A robot's gripper holds a plastic tank by its flash with pneumatic clamps, and this part carries one of them away from the gripper's frame. It starts at right angles on the face of an upright, a 25 mm square aluminium tube, and must bring the clamp's shoulder to 185 mm from that face. The clamp has a shank just under 19 mm square and 24 mm long behind its shoulder, with an M5 thread across it, 14 mm from the shoulder. The jaws grip about 63 mm beyond the shoulder. A thin brace joins its side 94 mm from the upright. At worst two clamps share an 8 kg tank at 20 m/s², gravity included, so 80 N pulls sideways at the jaws. Each gripper has two, which makes 3,000 a year.

The clamp's shank wants a square socket of 19 mm, and standard 25 × 25 × 3 mm tube has exactly that inside. So the part is a piece of tube, sawn square to 185 mm, and the shank slides into its end without any fitting.

One 5.5 mm hole goes through both walls, 14 mm from the end, for the M5 screw that holds the shank. It is drilled in a jig so that the clamps line up.

The other end is welded to the upright, which is why the tube is 6063-T6 and stays bare. At the weld the load bends it with 80 × 0.248 = 20 Nm. The section modulus is 1,735 mm³, so the stress is about 11 MPa, far below the 65 MPa or so that this alloy keeps beside a weld.

CAD program (CadQuery, mm):

```python
"""Lower outrigger."""

import cadquery as cq

CLEARANCE = {3: 3.4, 4: 4.5, 5: 5.5, 6: 6.6, 8: 9, 10: 11, 12: 13.5, 16: 17.5, 20: 22, 24: 28}
SQUARE, SQUARE_WALL = 25, 3  # the gripper's square tube
SHANK_SCREW = 14  # a clamp's screw lies so far from its tube's end
LENGTH = 185

result = (
    cq.Workplane("XY")
    .rect(SQUARE, SQUARE)
    .rect(SQUARE - 2 * SQUARE_WALL, SQUARE - 2 * SQUARE_WALL)
    .extrude(LENGTH)
    # cross hole
    .faces(">Y")
    .workplane(origin=(0, 0, LENGTH - SHANK_SCREW))
    .hole(CLEARANCE[5])
)
```
